At the rear of a robot's cast base, this plate closes the cable room and carries everything that plugs in: a 24-pole power inlet (cut-out 112 × 35 mm, four M4 screws at 130 × 32 mm), two signal sockets and an air fitting, each with an M20 neck, a 28 mm collar and a nut 26 mm across flats. The opening is 300 mm wide and 105 mm high, in a recess of 380 × 145 mm, with M6 threads 170 mm either side of the middle, level with the opening's upper and lower edges; a soft seal lies between. The inlets' shells must be earthed through it, the hall is dusty, and 300 are made a year.

Earthing decides the finish: zinc conducts, where paint would insulate the inlets. The plate is laser cut from 4 mm steel, thick enough for threads of its own. An M4 gets more than five turns, so the power inlet needs no loose nuts.

At 370 × 135 mm it leaves 5 mm all round in the recess. The power inlet sits to one side, and the three 20.5 mm holes follow in a row at 50 mm pitch, which leaves 22 mm between collars for fingers. An M6 thread above the power inlet takes the earth wire on the inside. Four 6.6 mm holes fit the base's screws. The program leaves the outer edge sharp; because fitters handle it, the drawing must call for it to be broken by 0.5 mm after cutting.

The part in CadQuery (millimetres):

```python
"""Connector plate, drawn where it sits on the base: x = 0 is the robot's turning axis, y = 0 the middle of the opening,
z = 0 the base's foot and z = 55 the opening's lower edge. The outside faces -X."""

import cadquery as cq


def grid(us, vs):
    return [(u, v) for u in us for v in vs]


CENTRE = (0, 0)
FOAM_SEATED = 1.6
BASE_REAR = -674
PANEL_THREADS = grid((-170, 170), (55, 160))
PANEL_SHEET = 4
PANEL_PLAN = (-185, 185, 40, 175, 8)
POWER_INLET, SIGNAL_INLET, TOOL_INLET, AIR_INLET = (75, 95), (-20, 95), (-70, 95), (-120, 95)
PANEL_FACE, INLET_CUT = BASE_REAR - FOAM_SEATED - PANEL_SHEET, (-56, 56, -17.5, 17.5, 2)  # size 24B
INLET_THREADS = grid((POWER_INLET[0] - 65, POWER_INLET[0] + 65), (POWER_INLET[1] - 16, POWER_INLET[1] + 16))
PANEL_EARTH = [(30, 140)]


def panel_plane():
    """The plate's outside face; its sketches read (y, z)."""
    return cq.Workplane("YZ", origin=(PANEL_FACE, 0, 0))


def rounded(plan, spot=CENTRE):
    """A block as thick as the sheet, from (u0, u1, v0, v1, radius)."""
    u0, u1, v0, v1, r = plan
    return (
        panel_plane()
        .center(spot[0] + (u0 + u1) / 2, spot[1] + (v0 + v1) / 2)
        .rect(u1 - u0, v1 - v0)
        .extrude(PANEL_SHEET)
        .edges("|X")
        .fillet(r)
    )


def pins(spots, d):
    return panel_plane().pushPoints(spots).circle(d / 2).extrude(PANEL_SHEET)


result = (
    rounded(PANEL_PLAN)
    .cut(rounded(INLET_CUT, POWER_INLET))
    .cut(pins([SIGNAL_INLET, TOOL_INLET, AIR_INLET], 20.5))
    .cut(pins(PANEL_THREADS, 6.6))
    .cut(pins(INLET_THREADS, 4))
    .cut(pins(PANEL_EARTH, 6))
)
```
